The upper cover of a small steering servo closes the gear chamber, holds the upper ends of three axes and bolts the servo to the car. Heights are from the seam, the mounting face; x from the middle.

- Case below: 28.2 by 13 mm, 1.4 mm thread-forming screws at x ±12.6, y ±5, reaching 3.4 up. Its lips rise 0.9 inside both ends, out to x ±13.24, and its cheeks 4.9 inside both sides, out to y ±5.64.
- Pins: 1.2 mm at x 0, up to 10.45, its gear ending at 9.4; 1 mm at x -6.65, up to 6.1, its gear ending at 5; both up to 11.06 across.
- Output gear at x 7.25: wheel 11.24 across up to 9.4, a 7.5 mm groove in its top down to 8.7, journal 5.94, spline from 10.7.
- Car: 4.5 mm holes 35 apart, 2 mm slots to the tips. Nothing above 12.5.
- Label: 6 by 9 mm.

The journal pushes sideways with up to 85 N. Dusty, sometimes damp. 200,000 a year.

The journal load and the pin positions decide this piece. Glass-filled PBT is stiff and keeps its size in damp. It is injection moulded with a straight pull, the core forming the whole chamber.

The roof follows the gears: low over the second pin, 10.4 mm high over the output, with walls nominally 0.8 mm. A plain roof would give the journal a short bearing, so a 7.2 mm collar reaches down into the wheel's groove. That brings the parallel length to 1.65 mm, and 85 / (5.94 × 1.65) is 8.7 MPa. The bore is 6.04 mm.

The pins enter seats 0.02 mm over their size, in bosses that stop 0.1 mm above the gears. The centre seat ends at 10.55 mm, above the 10.5 mm roof, so a small domed pip closes it.

Ears 1.7 mm thick carry the slotted holes. Screw pilots are 1.2 mm. The label lies in a recess 0.3 mm deep.

The part in CadQuery (millimetres):

```python
"""Top cover."""

import cadquery as cq
import math

CASE_L, CASE_W, COVER_L = 28.2, 13, 28.4
CORNER_R, EDGE_R = 0.5, 0.2
DRAFT, BOSS_DRAFT = 0.5, 1
WALL, LOWER_WALL, INSIDE_R = 0.8, 1, 0.3  # walls and roof, and the roof at the low end of the nose
MOUTH = 0.15
END_PLAY = 0.05
FLOAT, WHEEL_PLAY, SCALLOP_L = 0.1, 0.15, 4  # room over each gear and pin, and between tooth tips and wall
EAR_SPAN, EAR_T, EAR_R = 40.5, 1.7, 0.8
EAR_PITCH, EAR_HOLE_D, EAR_SLOT = 35, 4.5, 2  # bay of a 17 g mini servo: two holes, 35 apart
NOSE_H, SHOULDER_H, SHOULDER_X = 5.4, 7.5, -4.3
BLOCK_H, BLOCK_CHAMFER = 10.4, 0.9
BOSS_D, BOSS_H, BOSS_BLEND_R = 7.9, 10.5, 0.6
PIP_D, PIP_H, PIP_R = 2.5, 0.5, 0.45
RING_D, RING_H, RING_R = 8.7, 10.6, 0.15
PAD_FOOT_X, PAD_TOP_X, PAD_END_X, PAD_FOOT_W, PAD_TOP_W = -13.2, -12.1, -3.8, 12, 11.4
PANEL_X, PANEL_L, PANEL_W, PANEL_DEPTH, PANEL_DRAFT = -8, 6.9, 10.4, 0.3, 10
DIMPLE_X, DIMPLE_D, DIMPLE_DEPTH, DIMPLE_PIP_D = -7.1, 2.4, 0.35, 0.7
CEILING, LOW_CEILING = BLOCK_H - WALL, SHOULDER_H - PANEL_DEPTH - WALL
CEILING_CHAMFER, PAD_POCKET_L, PAD_POCKET_W = 0.5, 6, 9.4
COLLAR_D, COLLAR_H = 7.2, 0.8  # round the output gear's journal
SCREW_X, SCREW_Y = 12.6, 5
COLUMN_R = 1.6
PILOT_D = 1.2
NOSE_PILOT_DEPTH = 4.4
BLOCK_PILOT_DEPTH = 6.5
SECOND_X, OUTPUT_X = -6.65, 7.25
WHEEL_1_TIP_D, WHEEL_2_TIP_D, WHEEL_4_TIP_D = 11.06, 10.8, 11.24
CENTRE_PIN_D, CENTRE_PIN_L, SECOND_PIN_D, SECOND_PIN_L = 1.2, 12.5, 1, 6  # hardened and ground
PIN_SLIP = 0.02
SEAT_BOSS_D, WEB = 2.6, 0.75
FIRST_PINION_H = 2.35
CUP_DEPTH = 0.7
SECOND_PINION_H = 3
DRUM_DEPTH = 0.95
THIRD_WHEEL_H, THIRD_PINION_H = 2.45, 4.6
CENTRE_BOSS_Z = -0.85
CENTRE_SEAT_DEPTH = 1.2
HOOD_BOSS_Z, SECOND_SEAT_DEPTH = 1.2, 1.1
PEDESTAL_Z = 5.05
RIB_T = 0.9
CENTRE_PIN_Z, SECOND_PIN_Z = CENTRE_BOSS_Z - CENTRE_SEAT_DEPTH, HOOD_BOSS_Z - SECOND_SEAT_DEPTH
SECOND_WHEEL_H = DRUM_DEPTH + WEB
FIRST_H, SECOND_H, THIRD_H = CUP_DEPTH + WEB + FIRST_PINION_H, SECOND_WHEEL_H + SECOND_PINION_H, THIRD_WHEEL_H + THIRD_PINION_H
FIRST_Z = CENTRE_BOSS_Z + END_PLAY - CUP_DEPTH
SECOND_Z = HOOD_BOSS_Z + END_PLAY - DRUM_DEPTH
THIRD_Z = FIRST_Z + FIRST_H + END_PLAY
OUTPUT_Z = PEDESTAL_Z + END_PLAY
TIP_CHAMFER = 0.3
JOURNAL_BORE = 6.04
SCREWS = [(x * SCREW_X, y * SCREW_Y) for x in (-1, 1) for y in (-1, 1)]


def narrowed(size, depth):
    """What the draft leaves of a size at that depth."""
    return size - 2 * depth * math.tan(math.radians(DRAFT))


def rounded(length, width, radius):
    """A rectangle with rounded corners."""
    return cq.Sketch().rect(length, width).vertices().fillet(radius)


def scallop(x, tip_d, depth):
    """Hollows in both side walls, where a wheel passes them; the draft leaves it its play at that depth."""
    plane = cq.Workplane(origin=(x, 0, 0))
    sides = plane.rect(SCALLOP_L, CASE_W).extrude(depth, taper=DRAFT)
    return (
        cq.Workplane(origin=(x, 0, 0))
        .circle(narrowed(tip_d, -depth) / 2 + WHEEL_PLAY)
        .extrude(depth, taper=DRAFT)
        .intersect(sides)
    )


def socket(mouth, diameter, depth):
    """A flat-ended hole along +z, with a lead-in at its mouth."""
    r = diameter / 2
    return (
        cq.Workplane("XZ", origin=mouth)
        .polyline([(0, 0), (r + MOUTH, 0), (r, MOUTH), (r, depth), (0, depth)])
        .close()
        .revolve(360, (0, 0, 0), (0, 1, 0))
    )


def room_outline(z, inset):
    """The inside of the case between the screw columns, each rounded about its screw."""
    x, y = CASE_L / 2 - WALL - inset, CASE_W / 2 - WALL - inset
    corner, column = INSIDE_R - inset, COLUMN_R + inset
    quarter = [
        (x, SCREW_Y - column - corner),
        (x - corner, SCREW_Y - column),
        (SCREW_X, SCREW_Y - column),
        (SCREW_X - column, SCREW_Y),
        (SCREW_X - column, y - corner),
        (SCREW_X - column - corner, y),
    ]
    points = (
        quarter
        + [(-px, py) for px, py in reversed(quarter)]
        + [(-px, -py) for px, py in quarter]
        + [(px, -py) for px, py in reversed(quarter)]
    )
    outline = cq.Workplane(origin=(0, 0, z)).moveTo(*points[-1])
    for line_end, arc_end in zip(points[::2], points[1::2]):
        outline = outline.lineTo(*line_end).tangentArcPoint(arc_end, relative=False)
    return outline.close().val()


def block_outline(z, inset, corner):
    """The tall block over the output gear, blended into the round boss over the last pinion."""
    x, y = COVER_L / 2 - inset, CASE_W / 2 - inset
    reach = BOSS_D / 2 + BOSS_BLEND_R
    blend_y = math.sqrt(reach**2 - BOSS_BLEND_R**2)
    part = (BOSS_D / 2 - inset) / reach
    boss_x, boss_y = -BOSS_BLEND_R * part, blend_y * part
    return (
        cq.Workplane(origin=(0, 0, z))
        .moveTo(x, corner - y)
        .lineTo(x, y - corner)
        .tangentArcPoint((x - corner, y), relative=False)
        .lineTo(inset + corner, y)
        .tangentArcPoint((inset, y - corner), relative=False)
        .lineTo(inset, blend_y)
        .tangentArcPoint((boss_x, boss_y), relative=False)
        .tangentArcPoint((boss_x, -boss_y), relative=False)
        .tangentArcPoint((inset, -blend_y), relative=False)
        .lineTo(inset, corner - y)
        .tangentArcPoint((inset + corner, -y), relative=False)
        .lineTo(x - corner, -y)
        .tangentArcPoint((x, corner - y), relative=False)
        .close()
        .val()
    )


def cover_skin():
    """The outside of the top cover."""
    ears = (
        cq.Workplane()
        .placeSketch(rounded(EAR_SPAN, CASE_W, EAR_R))
        .extrude(EAR_T, taper=DRAFT)
        .faces(">Z")
        .edges()
        .fillet(EDGE_R)
    )
    holes = cq.Workplane().rarray(EAR_PITCH, 1, 2, 1).circle(EAR_HOLE_D / 2).extrude(EAR_T)
    slots = cq.Workplane().rarray(EAR_SPAN, 1, 2, 1).rect(EAR_SPAN - EAR_PITCH, EAR_SLOT).extrude(EAR_T)
    ears = ears.cut(holes).cut(slots)

    # Level pad that stands on the slope
    pad = (
        cq.Workplane()
        .placeSketch(
            rounded(PAD_END_X - PAD_FOOT_X, PAD_FOOT_W, EDGE_R).moved(cq.Location((PAD_FOOT_X + PAD_END_X) / 2, 0, NOSE_H)),
            rounded(PAD_END_X - PAD_TOP_X, PAD_TOP_W, EDGE_R).moved(cq.Location((PAD_TOP_X + PAD_END_X) / 2, 0, SHOULDER_H)),
        )
        .loft(ruled=True)
    )

    # Tall block and round boss, chamfered all round, with the boss's flat cap
    eaves = BLOCK_H - BLOCK_CHAMFER
    lean = eaves * math.tan(math.radians(DRAFT))
    boss = cq.Workplane().circle(BOSS_D / 2).extrude(eaves, taper=DRAFT)
    block = (
        cq.Workplane(origin=(COVER_L / 4, 0, 0))
        .placeSketch(rounded(COVER_L / 2, CASE_W, CORNER_R))
        .extrude(eaves, taper=DRAFT)
        .union(boss)
        .edges()
        .filter(lambda e: abs(e.Center().x) < EDGE_R and abs(e.Center().y) < BOSS_D / 2)
        .fillet(BOSS_BLEND_R + lean)
    )
    rim = block.faces(">Z").wires().val()
    roof = cq.Solid.makeLoft([rim, block_outline(BLOCK_H, lean + BLOCK_CHAMFER, EDGE_R)], True)
    cap = (
        cq.Workplane(origin=(0, 0, BLOCK_H))
        .circle(BOSS_D / 2 - lean - BLOCK_CHAMFER)
        .extrude(BOSS_H - BLOCK_H, taper=45)
    )
    block = block.union(cq.Workplane(obj=roof)).union(cap)

    # Body, sloping down to the nose
    slope = (
        cq.Workplane("XZ")
        .polyline([(-COVER_L / 2, NOSE_H), (SHOULDER_X, SHOULDER_H), (-COVER_L / 2, SHOULDER_H)])
        .close()
        .extrude(CASE_W, both=True)
    )
    skin = (
        cq.Workplane()
        .placeSketch(rounded(COVER_L, CASE_W, CORNER_R))
        .extrude(SHOULDER_H, taper=DRAFT)
        .cut(slope)
        .edges()
        .filter(lambda e: e.BoundingBox().zmin > NOSE_H - EDGE_R and abs(e.Center().x - SHOULDER_X) > EDGE_R)
        .fillet(EDGE_R)
        .union(block)
        .union(pad)
        .union(ears)
    )

    # Domed pip over the centre pin, and low ring round the shaft
    for x, foot, top, diameter, radius in (
        (0, BOSS_H, BOSS_H + PIP_H, PIP_D, PIP_R),
        (OUTPUT_X, BLOCK_H, RING_H, RING_D, RING_R),
    ):
        skin = skin.union(
            cq.Workplane(origin=(x, 0, foot))
            .circle(diameter / 2)
            .extrude(top - foot)
            .faces(">Z")
            .edges()
            .fillet(radius)
        )

    panel = (
        cq.Workplane(cq.Plane(origin=(PANEL_X, 0, SHOULDER_H), xDir=(1, 0, 0), normal=(0, 0, -1)))
        .placeSketch(rounded(PANEL_L, PANEL_W, CORNER_R))
        .extrude(PANEL_DEPTH, taper=PANEL_DRAFT)
    )
    floor = SHOULDER_H - PANEL_DEPTH
    # The bowl of the dimple starts level at the foot of its pip
    run = (DIMPLE_D - DIMPLE_PIP_D) / 2
    bowl_r = (run**2 + DIMPLE_DEPTH**2) / (2 * DIMPLE_DEPTH)
    half = math.atan(DIMPLE_DEPTH / run)
    dimple = (
        cq.Workplane("XZ", origin=(DIMPLE_X, 0, floor))
        .moveTo(DIMPLE_PIP_D / 2, -DIMPLE_DEPTH)
        .threePointArc(
            (DIMPLE_PIP_D / 2 + bowl_r * math.sin(half), -DIMPLE_DEPTH + bowl_r * (1 - math.cos(half))),
            (DIMPLE_D / 2, 0),
        )
        .lineTo(0, 0)
        .lineTo(0, -DIMPLE_DEPTH / 2)
        .lineTo(DIMPLE_PIP_D / 3, -DIMPLE_DEPTH / 2)
        .close()
        .revolve(360, (0, 0, 0), (0, 1, 0))
    )
    return skin.cut(panel).cut(dimple)


def cover_room():
    """The gear chamber in the top cover."""
    inner_x, inner_y, bevel = CASE_L / 2 - WALL, CASE_W / 2 - WALL, CEILING_CHAMFER
    lean = CEILING * math.tan(math.radians(DRAFT))
    lengthwise = (
        cq.Workplane("XZ")
        .polyline([
            (-CASE_L / 2, 0), (inner_x + bevel, 0), (inner_x + bevel, CEILING - 2 * bevel), (inner_x - bevel, CEILING),
            (WALL + bevel, CEILING), (RIB_T, CEILING - bevel), (WALL, LOW_CEILING), (SHOULDER_X - WALL, LOW_CEILING),
            (-CASE_L / 2, NOSE_H - LOWER_WALL),
        ])
        .close()
        .extrude(CASE_W, both=True)
    )
    crosswise = (
        cq.Workplane("YZ")
        .polyline([
            (-inner_y - bevel, 0), (inner_y + bevel, 0), (inner_y + bevel, CEILING - 2 * bevel), (inner_y - bevel, CEILING),
            (-inner_y + bevel, CEILING), (-inner_y - bevel, CEILING - 2 * bevel),
        ])
        .close()
        .extrude(CASE_L, both=True)
    )
    room = cq.Solid.makeLoft([room_outline(0, 0), room_outline(CEILING, lean)], True)
    chamber = cq.Workplane(obj=room).intersect(lengthwise).intersect(crosswise)

    # Hollows of the round boss and of the pad
    boss_hollow = (
        cq.Workplane("XZ")
        .polyline([
            (0, 0), (BOSS_D / 2 - WALL, 0), (narrowed(BOSS_D, CEILING) / 2 - WALL, CEILING - bevel),
            (BOSS_D / 2 - WALL - bevel, CEILING), (0, CEILING),
        ])
        .close()
        .revolve(360, (0, 0, 0), (0, 1, 0))
    )
    pad_hollow = (
        cq.Workplane(origin=(PANEL_X, 0, 0))
        .placeSketch(rounded(PAD_POCKET_L, PAD_POCKET_W, CORNER_R))
        .extrude(LOW_CEILING, taper=BOSS_DRAFT)
    )
    chamber = chamber.union(boss_hollow).union(pad_hollow)

    # Scallops at the wheels of both pins
    for x, tip_d, top in ((0, WHEEL_1_TIP_D, OUTPUT_Z), (SECOND_X, WHEEL_2_TIP_D, THIRD_Z)):
        chamber = chamber.union(scallop(x, tip_d, top))

    # Round room of the output wheel
    radius, eaves = WHEEL_4_TIP_D / 2 + WHEEL_PLAY, CEILING - TIP_CHAMFER - END_PLAY
    wheel_room = (
        cq.Workplane("XZ", origin=(OUTPUT_X, 0, 0))
        .polyline([
            (0, 0), (narrowed(2 * radius, -eaves) / 2, 0), (radius, eaves),
            (radius - CEILING + eaves, CEILING), (0, CEILING),
        ])
        .close()
        .revolve(360, (0, 0, 0), (0, 1, 0))
    )
    return chamber.union(wheel_room)


cover = cover_skin().cut(cover_room())

# Upper seats of the gear pins
for x, pin_d, roof, mouth, end in (
    (0, CENTRE_PIN_D, CEILING, THIRD_Z + THIRD_H + FLOAT, CENTRE_PIN_Z + CENTRE_PIN_L),
    (SECOND_X, SECOND_PIN_D, LOW_CEILING, SECOND_Z + SECOND_H + FLOAT, SECOND_PIN_Z + SECOND_PIN_L),
):
    seat = cq.Solid.makeCone(narrowed(SEAT_BOSS_D, roof) / 2, SEAT_BOSS_D / 2, roof - mouth, cq.Vector(x, 0, mouth))
    cover = cover.union(cq.Workplane(obj=seat)).cut(socket((x, 0, mouth), pin_d + PIN_SLIP, end - mouth + FLOAT))

# Upper bearing of the output gear, lengthened by a collar that reaches into the wheel and holds it down
collar = cq.Solid.makeCone(
    narrowed(COLLAR_D, 2 * COLLAR_H) / 2, COLLAR_D / 2, COLLAR_H, cq.Vector(OUTPUT_X, 0, CEILING - COLLAR_H)
)
cover = cover.union(cq.Workplane(obj=collar)).cut(
    socket((OUTPUT_X, 0, CEILING - COLLAR_H), JOURNAL_BORE, RING_H - CEILING + COLLAR_H)
)

# Screw pilots, cored deeper where the corners are tall
for x, y in SCREWS:
    cover = cover.cut(socket((x, y, 0), PILOT_D, BLOCK_PILOT_DEPTH if x > 0 else NOSE_PILOT_DEPTH))

result = cover
```
